- Job: seal a cover on the base of a robot that works beside machine tools. Encoder backup electronics sit behind it.
- Datum: middle of the lower edge of the sealing face, v up the slope, mm.
- Face: painted aluminium, leaning 25° back from upright, so coolant runs over it. Its opening spans ±45 and v 14 to 95, with 6 mm corners.
- Cover: flat steel, 2 thick, spanning ±57 and v 2 to 108, with 6 mm corners. It should end up 1 mm off the face.
- Four M4 button screws at ±51.5, v 8 and 102. Nothing but the seal limits how far they pull the cover in.
- The cover comes off whenever the backup cell is changed.
- 1,000 a year.

No metal stops the cover, so the seal itself has to resist the screws. Foam would go flat at the four corners and leave the long sides loose. I use solid nitrile, which stands coolant and oil, 1.2 mm thick. Pressed to 1 mm it is squeezed by a sixth.

Four screws can't do that along the sides. Nitrile of about 4 MPa pushes back with at least 4 × 1/6 × 10.5 = 7 N per mm of band. Between screws 103 mm apart, half the width of the 2 mm cover would bow about 1.4 mm under that. The squeeze is only 0.2 mm, so coolant could get in at mid-side. The gasket therefore has holes for four more M4 screws, at (0, 8), (0, 102) and (±51.5, 55). Halving the span cuts the bow to 0.1 mm. I ask the cover's designer for 4.5 mm holes at these four places, and the base's designer for M4 threads like those at the corners.

It is die cut from self-adhesive sheet. The adhesive holds it on the sloping face while the cover is off.

The outline follows the cover but ends 1.5 mm inside its edge. Rubber keeps its volume: if it ended only 0.2 mm inside, a band 11.8 mm wide pressed from 1.2 to 1 mm would spread about 1.2 mm each way and stick out 1 mm past the cover, where it shows and catches. The window matches the opening in the base, which leaves a band 10.5 mm wide, and 11.5 mm along the top. That spreads by 1.05 to 1.15 mm each way, so it stays under the cover. Eight 4.5 mm holes let the M4 screws through.

The part in CadQuery (millimetres):

```python
"""Battery gasket."""

import cadquery as cq

RUBBER = 1.2
CLEARANCE = {3: 3.4, 4: 4.5, 5: 5.5, 6: 6.6, 8: 9, 10: 11}


def grid(us, vs):
    return [(u, v) for u in us for v in vs]


def oblong(u0, u1, v0, v1, r, thickness):
    return (
        cq.Workplane("XY")
        .center((u0 + u1) / 2, (v0 + v1) / 2)
        .rect(u1 - u0, v1 - v0)
        .extrude(thickness)
        .edges("|Z")
        .fillet(r)
    )


def gasket(thickness, plan, window, screws, d):
    """It ends 1.5 mm inside the edge of its cover, as solid rubber spreads when it is pressed."""
    u0, u1, v0, v1, r = plan
    holes = cq.Workplane("XY").pushPoints(screws).circle(d / 2).extrude(thickness)
    return (
        oblong(u0 + 1.5, u1 - 1.5, v0 + 1.5, v1 - 1.5, r - 1.5, thickness)
        .cut(oblong(*window, thickness))
        .cut(holes)
    )


BATTERY_SCREWS = [*grid((-51.5, 51.5), (8, 55, 102)), *grid([0], (8, 102))]  # at the corners and midway along each side
BATTERY_PANEL, BATTERY_WINDOW = (-57, 57, 2, 108, 6), (-45, 45, 14, 95, 6)

result = gasket(RUBBER, BATTERY_PANEL, BATTERY_WINDOW, BATTERY_SCREWS, CLEARANCE[4])
```
